In a servo motor the front bearing, 15 × 35 × 11, fixes where the rotor sits, and this piece clamps its outer ring into an aluminium bracket. With the ring's rear face as the datum, the bracket's recess is 49 mm across, its floor lies 0.15 mm ahead, and the winding begins 3.9 mm behind. Three M3 screws come through the bracket from the front at a radius of 21 mm, equally spaced, and end 2.2 mm behind the datum. A shaft 19.8 mm thick turns in the middle, next to an inner ring 21.4 across. The shaft may be pushed inward with 74 N; 60,000 pieces a year.

The screws arrive from the front and nobody can hold a nut behind, so the piece has to be its own nut. That rules out a soft or very thin plate. I stamp it from 2 mm S355, tap it and zinc plate it. Two millimetres give four turns of M3 thread, ample for 25 N a screw plus the clamp, and leave 1.9 mm to the winding.

The outside is 48.6 mm, which drops into the recess with 0.2 mm all round. The bore is 31 mm, so the plate bears on a band almost 2 mm wide of the outer ring and stays well clear of the turning inner ring and the shaft. Because the bearing stands 0.15 mm out of its seat, the plate meets the ring before it can meet the bracket, and the screws' pull goes into the bearing.

It is flat and the same on both faces, so it can't be fitted the wrong way round.

The part in build123d (millimetres):

```python
"""Bearing retainer."""

import math
from build123d import *

RETAINER_D = 48.6
RETAINER_BORE = 31
RETAINER_T = 2
RETAINER_SCREW_R = 21
RETAINER_SCREW_D = 3
RETAINER_SCREW_COUNT = 3
LOW = (Align.CENTER, Align.CENTER, Align.MIN)


def polar(r, angle):
    return r * math.cos(math.radians(angle)), r * math.sin(math.radians(angle))


RETAINER_SCREWS = [polar(RETAINER_SCREW_R, 90 + 360 / RETAINER_SCREW_COUNT * k) for k in range(RETAINER_SCREW_COUNT)]

with BuildPart() as retainer:
    Cylinder(RETAINER_D / 2, RETAINER_T, align=LOW)
    Hole(RETAINER_BORE / 2)
    with Locations(*RETAINER_SCREWS):
        Hole(RETAINER_SCREW_D / 2)

result = retainer.part
```
